A sheet-metal channel covers two lines where they run along a robot's upper arm. Beyond each end the lines loop freely and flex with every move. This part closes the channel's end and keeps the lines from creeping.

- Channel, inside: 52 mm wide and 34 mm high above the arm's face, with 2 mm corner radii at the top. At the foot its walls bend outwards into flanges that lie on the arm, with a 4 mm radius.
- Lines: 17 mm diameter, centred 8 mm left of the channel's middle; 10 mm diameter, centred 13 mm right of it. Both lie on the arm's face.
- The part is fixed in the channel first. The channel is then set down over the lines, whose plugs are already on.
- Coolant mist, oil and fine chips.
- Two per arm, 4,000 a year.

Because the channel comes down over lines that already lie there, closed holes are out. Two notches open towards the arm let the part be pressed down over them, and no plug has to pass.

Each notch is half a millimetre tight: 16.5 mm wide and deep for the 17 mm line, 9.5 mm for the 10 mm one. The rubber therefore squeezes each line from the sides and presses it onto the arm. The notches have round ends to suit the lines, and 8 mm of rubber stands between them.

The outline fills the channel, 52 by 34 mm, except at the feet of the walls. There the part's corners are rounded by 2 mm and the walls bend away, which leaves about 4 mm² open on each side. NBR stands oil and coolant. At 8 mm thick the piece has an edge broad enough to glue to the channel's walls and roof with contact adhesive. Its shape is the same all the way through, so a simple steel-rule die cuts it from strip in one stroke.

Below its middle each round line curves away from the notch's widest part. Straight sides would leave a corner open there on either side: about 15 mm² each at the 17 mm line and 5 mm² each at the 10 mm one, so a 2 mm chip could pass. Each notch therefore follows its line inwards, to a mouth 10.2 mm wide under the thick line and 6 mm under the thin one. As the channel is pressed down, one end at a time, the lips beside the mouth give by 3.4 and 2 mm each, then close under the line. A soft NBR of about 50 Shore A lets them do so.

The rubber alone still doesn't fully close the channel. Beside the place where each line touches the arm, a corner of about 2.8 mm² stays open on either side of the thick line and 1 mm² on either side of the thin one, at most 1.7 mm high. Once the channel is screwed down, neutral-curing, oil-resistant silicone sealant is pressed from outside into these corners and those at the feet of the walls, about 3 mm deep. It cures by some 2 mm a day, so it gets two days before the arm meets coolant. Whoever lifts the channel later cuts the sealant first, and renews it afterwards.

The part in FreeCAD (millimetres):

```python
"""Harness grip."""

import math
import FreeCAD as App
import Part
from FreeCAD import Vector


def corners(spots):
    """A polygon of (u, v, radius), as (start, middle, end) for each corner's arc."""
    arcs = []
    for k, (u, v, radius) in enumerate(spots):
        before, here, after = (Vector(*spots[(k + step) % len(spots)][:2], 0) for step in (-1, 0, 1))
        come, go = (here - before).normalize(), (after - here).normalize()
        turn = come.getAngle(go)
        inward = (go - come).normalize()
        run = radius * math.tan(turn / 2)
        arcs.append((here - come * run, here + inward * (radius * (1 / math.cos(turn / 2) - 1)), here + go * run))
    return arcs


def oblong(u0, v0, u1, v1, radius):
    return [(u0, v0, radius), (u1, v0, radius), (u1, v1, radius), (u0, v1, radius)]


def rim(outline):
    edges = []
    for arc, following in zip(outline, outline[1:] + outline[:1]):
        if (arc[0] - arc[2]).Length > 1e-6:
            edges.append(Part.Arc(*arc).toShape())
        edges.append(Part.LineSegment(arc[2], following[0]).toShape())
    return Part.Wire(edges)


HARNESS_COVER_THICKNESS, HARNESS_COVER_RADIUS = 2, 2
HARNESS_COVER_INSIDE, HARNESS_COVER_HEIGHT = 52, 36
HARNESS, AIR_TUBE = 17, 10  # side by side from the base to the elbow
HARNESS_X, AIR_TUBE_X = -8, 13


def notch(u, size):
    """A round-ended notch in a lower edge, half a millimetre tight on a cable, with lips that close under it."""
    half, mouth = size / 2 - 0.25, 0.3 * size
    slant = half * math.tan(math.pi / 8)  # the lips' upper sides lean in by 45 degrees and touch the round
    side = [(mouth, 0, 0), (mouth, mouth - slant, 0), (half, half - slant, half), (half, 2 * half, half - 0.5)]
    return [(u - x, v, radius) for x, v, radius in side] + [(u + x, v, radius) for x, v, radius in side[::-1]]


GRIP_CORNERS = oblong(-HARNESS_COVER_INSIDE / 2, 0, HARNESS_COVER_INSIDE / 2, HARNESS_COVER_HEIGHT - HARNESS_COVER_THICKNESS, HARNESS_COVER_RADIUS)
# closes each end of the harness cover, with sealant in the corners under the lines and at the walls' feet
HARNESS_GRIP = [*GRIP_CORNERS[1:], GRIP_CORNERS[0], *notch(HARNESS_X, HARNESS), *notch(AIR_TUBE_X, AIR_TUBE)]
HARNESS_GRIP_THICKNESS = 8

result = Part.Face(rim(corners(HARNESS_GRIP))).extrude(Vector(0, 0, HARNESS_GRIP_THICKNESS))
Part.show(result)
```
